Foil tension in a winding machine comes from a braked roller of 220 mm diameter, and this part carries the roller and ties it to its servo gear motor. From the foil's centre line, the roller's two steel hubs, bore 60 mm, are centred at 492 mm each way, flanged bearings of 50 mm bore fill 600 to 655 mm each way, and on the drive side the way leads through a 60 mm hole in the side plate to the motor's hollow output, 50 mm in bore, from 687 to 815 mm, with a 14 × 9 × 80 mm key. The foil pulls with 5 kN, a nip roller presses with 9.4 kN at right angles to that, and the motor is rated at 900 N m, peaks at 1,800 N m and turns at up to 95 rpm; 16 a year are needed.

Two loads meet here: bending from foil and nip, and the motor's torque at one end. Together the foil and the nip press with √(5² + 9.4²) = 10.6 kN, so 5.3 kN on each hub, about 135 mm from the bearing's middle. That is 0.72 kN m; over the 21.2 cm³ of a 60 mm shaft it gives 34 MPa.

The peak torque of 1,800 N m puts about 104 MPa of shear into the 50 mm end, counted as only 44.5 mm thick because of the key's seat. On the key it is 1,800 N m/25 mm = 72 kN, or 198 MPa on the side of its seat. At the rated torque both are half as high.

S355 of this thickness yields at about 325 MPa, or 188 MPa in shear, so even the peak leaves it within its strength, and it can be welded to the hubs, which a harder shaft steel would make risky.

The shaft is turned between centres, 1,455 mm long. The 60 mm middle ends 0.1 mm short of each bearing, so its shoulders keep the roller in place sideways. The key's seat is milled.

The model, in build123d:

```python
"""Bridle shaft."""

import math
from build123d import *

def both(half):
    return -half, half


def rect(us, vs, radius=0):
    return [(us[0], vs[0], radius), (us[1], vs[0], radius), (us[1], vs[1], radius), (us[0], vs[1], radius)]


UP = (0, 0, 1)
REAR = (1, 0, 0)
FAR = (0, 1, 0)
CUT = Mode.SUBTRACT
KEYS = {30: (8, 7, 4), 40: (12, 8, 5), 45: (14, 9, 5.5), 50: (14, 9, 5.5), 100: (28, 16, 10), 130: (18, 11, 7)}  # DIN 6885 keys by shaft: width, height, depth of the seat
INSIDE, PLATE_T = 655, 30  # inner faces of the side plates, each way from the foil's centre line
OUTSIDE = INSIDE + PLATE_T
BRIDLE_SHAFT_D = 50
BRIDLE_KEY_YS = (OUTSIDE + 20, OUTSIDE + 100)


def closed(runs):
    """A face bounded by points and three-point arcs, with straight lines between them."""
    edges = [Edge.make_three_point_arc(*run) for run in runs if len(run) == 3]
    edges += [Edge.make_line(a[-1], b[0]) for a, b in zip(runs, runs[1:] + runs[:1]) if (Vector(a[-1]) - Vector(b[0])).length > 1e-5]
    return Face(Wire.combine(edges)[0])


def rounded(corners):
    """A polygon; a third number rounds that corner."""
    spots, runs = [Vector(c[:2]) for c in corners], []
    for k, (corner, spot) in enumerate(zip(corners, spots)):
        if len(corner) == 2 or not corner[2]:
            runs.append([spot])
            continue
        a, b = (spots[k - 1] - spot).normalized(), (spots[(k + 1) % len(spots)] - spot).normalized()
        half = math.acos(a.dot(b)) / 2
        back = corner[2] / math.tan(half)
        runs.append([spot + a * back, spot + (a + b).normalized() * corner[2] * (1 / math.sin(half) - 1), spot + b * back])
    return closed(runs)


def prism(axis, span, *outlines, mode=Mode.ADD):
    """Extrudes sketches along an axis, from one level to the other."""
    plane, way = {"x": (Plane.YZ, REAR), "y": (Plane.XZ, FAR), "z": (Plane.XY, UP)}[axis]
    start = Pos(Vector(way) * min(span)) * plane.location
    extrude([(o if isinstance(o, Face) else rounded(o)).moved(start) for o in outlines], amount=abs(span[1] - span[0]), dir=way, mode=mode)


def turned(*profile, mode=Mode.ADD):
    """Revolves (diameter, y) points about the y axis; a third number rounds that corner."""
    revolve(rounded([(p[0] / 2, *p[1:]) for p in profile]), Axis.Y, mode=mode)


def shaft(start, *steps, lead=1):
    """A stepped shaft along y from start, each step (diameter, end), with a lead-in at both ends."""
    profile, y = [(0, start), (steps[0][0] - 2 * lead, start)], start + lead
    for diameter, end in steps:
        profile, y = profile + [(diameter, y), (diameter, end)], end
    turned(*profile[:-1], (diameter, y - lead), (diameter - 2 * lead, y), (0, y))


def key_outline(diameter, span, tight=0):
    half = KEYS[diameter][0] / 2 + tight / 2
    return rect(both(half), span, half - 0.1)


def key_floor(diameter):
    return diameter / 2 - KEYS[diameter][2]


def key_seat(diameter, *spans):
    prism("z", (key_floor(diameter), diameter), *[key_outline(diameter, span) for span in spans], mode=CUT)


with BuildPart() as piece:
    shaft(-INSIDE - 5, (BRIDLE_SHAFT_D, 55.1 - INSIDE), (60, INSIDE - 55.1), (BRIDLE_SHAFT_D, OUTSIDE + 110))
    key_seat(BRIDLE_SHAFT_D, BRIDLE_KEY_YS)

result = piece.part
```
